An oil swivel round a lift cylinder stands on two brackets, and each needs an upright. The datum is the cylinder's axis and the top of the plate below.
- The upright carries a horizontal top plate, 260 wide, whose underside is 111 up.
- At its base it meets a foot bar, 200 long and 15 high, whose outer side is 204 from the axis.
- Two guide sleeves, 106 across and 31 high, stand at (±177, 177) and must not be touched.
- Each bracket carries 40 kg, acting 150 from the axis. Seal drag, estimated at 500 N m for the pair, pushes sideways along the upright.
- Indoors, dry. 240 a year.

The load is small: 400 N, 59 mm inside the wall's middle, is 24 N m. A flat plate does, so it is laser cut from 10 mm S355, tumbled to take off sharp edges, and welded to the top plate and foot.

It is 260 × 111, the full width of the top plate and the full height to it. The drag acts in the plane of the wall, where it is stiffest. The guide sleeves set the limit on width: the wall's inner corners pass them by 1.2 mm.

A slot of 90 × 48 with R14 corners is centred 42 up. Beside it 170 mm of width is left, with a section modulus of 170 × 10² / 6 = 2,830 mm³, so the weight bends it by 24,000 / 2,830 = 8 MPa. No ribs are needed.

CAD program (build123d, mm):

```python
"""Bracket wall. The top of the plate below lies at y = 542; z = 0 is the inner face, 204 from the cylinder's axis, and z points outward."""

from build123d import *

RING_TOP = 620
RING_H = 70
RING_STEP = 10
RING_PILOT_H = 2
RING_Z = RING_TOP - RING_STEP - RING_H
PLATE_TOP = RING_Z + RING_PILOT_H
SWIVEL_Z = 663
BRACKET_W = 260
BRACKET_T = 10
BRACKET_SLOT = (90, 48)
BRACKET_SLOT_Z = 584
BRACKET_SLOT_R = 14

with BuildPart() as part:
    with BuildSketch():
        with Locations((0, PLATE_TOP)):
            Rectangle(BRACKET_W, SWIVEL_Z - BRACKET_T - PLATE_TOP, align=(Align.CENTER, Align.MIN))
        with Locations((0, BRACKET_SLOT_Z)):
            RectangleRounded(*BRACKET_SLOT, BRACKET_SLOT_R, mode=Mode.SUBTRACT)
    extrude(amount=BRACKET_T)

result = part.part
```
